This is the fixed pivot on which a camera head turns endlessly. Heights are from the top of its foot plate.

The plate, 18 thick, has a 25 mm bore and four M5 countersunk holes on a 40 mm circle, screwed from below. Above it come:
- a V-ring on 40 mm, from 21 to 26.5, sealing against the head at 27
- two 6805 bearings, at 28–35 and 63–70, with a spacer sleeve between their inner rings
- a worm wheel, 70–91, bore 25, with an M5 set screw at 76
- a circlip DIN 471 for 25 mm above the wheel

A 16 mm plug socket sits inside at the bottom, held by an M4 set screw at 14. A 16 mm slip ring hangs in the top; its rim rests at 102 and an M3 set screw holds it at 97.5. Cables pass between them. If the head jams, the neck sees 48 N m of bending. Fifty a year, indoors.

Both bearings, the wheel and the slip ring have to run true to one another, so the neck is turned from a single C45 bar, with both journals in one chucking. A 16 mm bore runs right through for socket, cables and slip ring.

The journal is 24.99 mm. As a tube of 25 over 16 mm its section modulus is 1,277 mm³, so 48 N m makes 38 MPa. Below it a 28.5 mm shoulder carries the lower bearing's inner ring only, and a 40 mm step seats the V-ring.

The body is 48 mm across. There the M5 threads would leave only 1.5 mm of wall, so the foot flares to 64 mm and is back to 48 mm at a height of 10 mm. A 4 mm spigot centres it in the plate. A flat 1 mm deep takes the wheel's set screw, a groove takes the circlip, and two tapped cross holes hold socket and slip ring.

The part in CadQuery (millimetres):

```python
"""Neck. The top of the foot plate lies at z = 80."""

from math import cos, radians, sin
import cadquery as cq

LEAD_IN = 0.5
CIRCLIPS = {10: (9.6, 1, 1.1), 25: (23.9, 1.2, 1.3)}  # DIN 471: groove, thickness, groove width
HEAD_GEAR = (1, 60, 10)
NECK_Z = 80
NECK_PCD = 42
HOLLOW_D = 16
HEAD_SHAFT_D = 25
SOCKET_GRUB_Z = 94
NECK_D = 48
SEAL_Z = 101
PAN_FLANGE_Z = 107
PAN_TOP = 150
WHEEL_HUB_L = 11
WHEEL_GRUB_Z = 6
FLAT_DEPTH = 1
FLAT_L = 9
NECK_TOP = PAN_TOP + WHEEL_HUB_L + HEAD_GEAR[2] + 11
RING_GRUB_Z = NECK_TOP - 4.5
RING_GRUB_ANGLE = 20


def radial(angle, radius, z):
    """A place on a round face about Z, looking outward."""
    c, s = cos(radians(angle)), sin(radians(angle))
    return cq.Workplane(cq.Plane(origin=(radius * c, radius * s, z), xDir=(-s, c, 0), normal=(c, s, 0)))


def flat(z):
    """The flat of a set screw, on the +X side of a head shaft."""
    return cq.Workplane("XY", origin=(HEAD_SHAFT_D / 2 - FLAT_DEPTH, 0, z)).box(
        HEAD_SHAFT_D, HEAD_SHAFT_D, FLAT_L, centered=(False, True, True)
    )


clip = PAN_TOP + WHEEL_HUB_L + HEAD_GEAR[2]
groove_d, _, groove_w = CIRCLIPS[HEAD_SHAFT_D]
spigot_r = (HEAD_SHAFT_D - 0.05) / 2
shaft_r = (HEAD_SHAFT_D - 0.01) / 2
bore_r = HOLLOW_D / 2

profile = [
    (spigot_r - LEAD_IN, NECK_Z - 4),
    (spigot_r, NECK_Z - 4 + LEAD_IN),
    (spigot_r, NECK_Z),
    (NECK_D / 2 + 8, NECK_Z),
    (NECK_D / 2 + 8, NECK_Z + 2),
    (NECK_D / 2, NECK_Z + 10),
    (NECK_D / 2, SEAL_Z - LEAD_IN),
    (NECK_D / 2 - LEAD_IN, SEAL_Z),
    (20, SEAL_Z),
    (20, PAN_FLANGE_Z - 0.5 - LEAD_IN),
    (20 - LEAD_IN, PAN_FLANGE_Z - 0.5),
    (14.25, PAN_FLANGE_Z - 0.5),
    (14.25, PAN_FLANGE_Z + 1 - LEAD_IN),
    (14.25 - LEAD_IN, PAN_FLANGE_Z + 1),
    (shaft_r, PAN_FLANGE_Z + 1),
    (shaft_r, clip),
    (groove_d / 2, clip),
    (groove_d / 2, clip + groove_w),
    (shaft_r, clip + groove_w),
    (shaft_r, NECK_TOP - LEAD_IN),
    (shaft_r - LEAD_IN, NECK_TOP),
    (bore_r + LEAD_IN, NECK_TOP),
    (bore_r, NECK_TOP - LEAD_IN),
    (bore_r, NECK_Z - 4 + LEAD_IN),
    (bore_r + LEAD_IN, NECK_Z - 4),
]

foot_holes = (
    cq.Workplane("XY", origin=(0, 0, NECK_Z))
    .polarArray((NECK_PCD - 2) / 2, 45, 360, 4)
    .circle(5 / 2)
    .extrude(15)
)

result = (
    cq.Workplane("XZ")
    .polyline(profile)
    .close()
    .revolve(360, (0, 0), (0, 1))
    .cut(foot_holes)
    .cut(flat(PAN_TOP + WHEEL_GRUB_Z))
    # set screws of the socket and the slip ring
    .cut(radial(0, NECK_D / 2, SOCKET_GRUB_Z).circle(4 / 2).extrude(-NECK_D / 2))
    .cut(radial(RING_GRUB_ANGLE, HEAD_SHAFT_D / 2, RING_GRUB_Z).circle(3 / 2).extrude(-HEAD_SHAFT_D / 2))
)
```
